Design the cap that closes the pressure end of a 16 mm bore air cylinder and brings in its air. The datum is the barrel's end face, on which the cap seats.

- Barrel, going inward: 17.2 mm mouth to 2.5 mm (its first 0.6 mm a lead-in, 30° to the axis, from 17.9 mm at the face), M17 × 0.75 thread to 6 mm, 17.2 mm undercut to 7.3 mm.
- Seal: a stock O-ring, 15.5 × 1, squeezed about 20%.
- The piston, 15.7 mm across with a 0.3 mm chamfer, comes to rest 7 mm inside the datum, under 7.7 N of spring. Air at 0.3 MPa must start it from there.
- Air comes through any stock M5 fitting, on the axis, sealed by a gasket on a plain face.
- No throttle in the line: at 0.49 MPa a 0.3 kg load must move out at no more than about 500 mm/s.
- The cylinder slides through 20 mm pipe connectors, and a fitter opens it with an ordinary spanner.
- Outside the barrel: 6 mm at most.
- 2,000 a year.

One turned piece of 6061-T6 does four jobs: plug, port, throttle and piston stop.

The head is 19.5 mm across, so it clears a 20 mm connector, and 4.5 mm long, with flats for a 16 mm spanner. The spigot has a 17.1 mm pilot and a groove 15.6 mm across and 1.3 mm wide. In the 17.2 mm mouth, that leaves 0.8 mm for the 1 mm cord.

The M5 thread is 6.5 mm deep. Beyond its core drill, about 0.7 mm of metal remains on the axis for a 0.45 mm orifice, short enough to drill with so fine a tool. It should pass about 0.1 l/s at the low pressure behind a moving piston; over 201 mm² that is 500 mm/s, to be tested.

The spigot ends 7 mm in, and its rim stops the piston. A recess 12 mm across and 1.5 mm deep gives the air 113 mm² to act on: 34 N at 0.3 MPa, against 7.7 N of spring.

CAD program (OpenSCAD, mm):

```openscad
// Rear cap. Shuts the pressure side, carries the port and its orifice, and is the piston's home stop.
//
// Z = 0 is its outer face and Z points into the barrel, whose end face, the datum, is at Z = 4.5.

$fn = 96;

EDGE = 0.1;
PLAY = 0.1;  // off each shaft; anodising takes up to half of it
DRILL_POINT = 118;
BARREL_D = 20;  // mates with the 20 mm pipe connectors of the gripper frame
MOUTH_D = 17.2;  // centres the cap and takes its O-ring
CAP_THREAD = 17;  // M17 x 0.75; its 4.5 turns bear about 10 kN, against 1.8 kN from tightening and 172 N at proof pressure
CAP_D = 19.5;  // passes through a connector without touching it
CAP_FLATS = 16;  // for a 16 mm spanner
CAP_CHAMFER = 0.8;
SPIGOT_L = 7;
PILOT_D = MOUTH_D - PLAY;
PILOT_L = 1.1;
ORING_CORD = 1;
ORING_SQUEEZE = 0.2;
RELIEF_D = MOUTH_D - 2 * (ORING_CORD - ORING_SQUEEZE);  // thread relief, and the O-ring's groove on the rear cap
RELIEF_W = 1.3;  // also of the barrel's undercuts
THREAD_CHAMFER = 0.6;
REAR_L = 4.5;
REAR_FLAT_L = 2.5;
PORT = 5;  // M5 x 0.8 in a plain face, for any stock M5 fitting with its gasket
PORT_PITCH = 0.8;
PORT_CHAMFER = 0.15;
PORT_THREAD_L = 6.5;
PORT_CORE = PORT - PORT_PITCH;
PORT_CORE_L = 8;
ORIFICE_D = 0.45;  // fixed throttle: with no flow control in the line, the 0.3 kg load ends its stroke at 0.5 m/s, with 0.04 J
RECESS_D = 12;  // lets the air reach the piston at home
RECESS_L = 1.5;
eps = 0.01;

// The length of a drill's point.
function point(d) = d / 2 / tan(DRILL_POINT / 2);

// A solid of revolution about Z, from corners given as [diameter, z].
module turned(outline) {
    rotate_extrude()
        polygon([for (p = outline) [p[0] / 2, p[1]]]);
}

// What two spanner flats take off a round.
module beside_flats(across) {
    difference() {
        square(2 * BARREL_D, center = true);
        square([2 * BARREL_D + 2 * eps, across], center = true);
    }
}

top = REAR_L + SPIGOT_L;

head = [
    [0, 0], [CAP_D - 2 * CAP_CHAMFER, 0], [CAP_D, CAP_CHAMFER],
    [CAP_D, REAR_L - EDGE], [CAP_D - 2 * EDGE, REAR_L],
];

// The pilot, relief and thread, from the seat into the barrel.
spigot = [
    [PILOT_D, REAR_L], [PILOT_D, REAR_L + PILOT_L],
    [RELIEF_D, REAR_L + PILOT_L], [RELIEF_D, REAR_L + PILOT_L + RELIEF_W],
    [CAP_THREAD, REAR_L + PILOT_L + RELIEF_W], [CAP_THREAD, top - THREAD_CHAMFER],
    [CAP_THREAD - 2 * THREAD_CHAMFER, top], [0, top],
];

port = [
    [0, -eps], [PORT + 2 * PORT_CHAMFER, -eps], [PORT + 2 * PORT_CHAMFER, 0],
    [PORT, PORT_CHAMFER], [PORT, PORT_THREAD_L],
    [PORT_CORE, PORT_THREAD_L], [PORT_CORE, PORT_CORE_L], [0, PORT_CORE_L + point(PORT_CORE)],
];

difference() {
    turned(concat(head, spigot));

    turned(port);

    // orifice and recess
    translate([0, 0, PORT_CORE_L])
        cylinder(d = ORIFICE_D, h = top - PORT_CORE_L);
    translate([0, 0, top - RECESS_L])
        cylinder(d = RECESS_D, h = RECESS_L + eps);

    // spanner flats
    translate([0, 0, -eps])
        linear_extrude(REAR_FLAT_L + eps)
            beside_flats(CAP_FLATS);
}
```
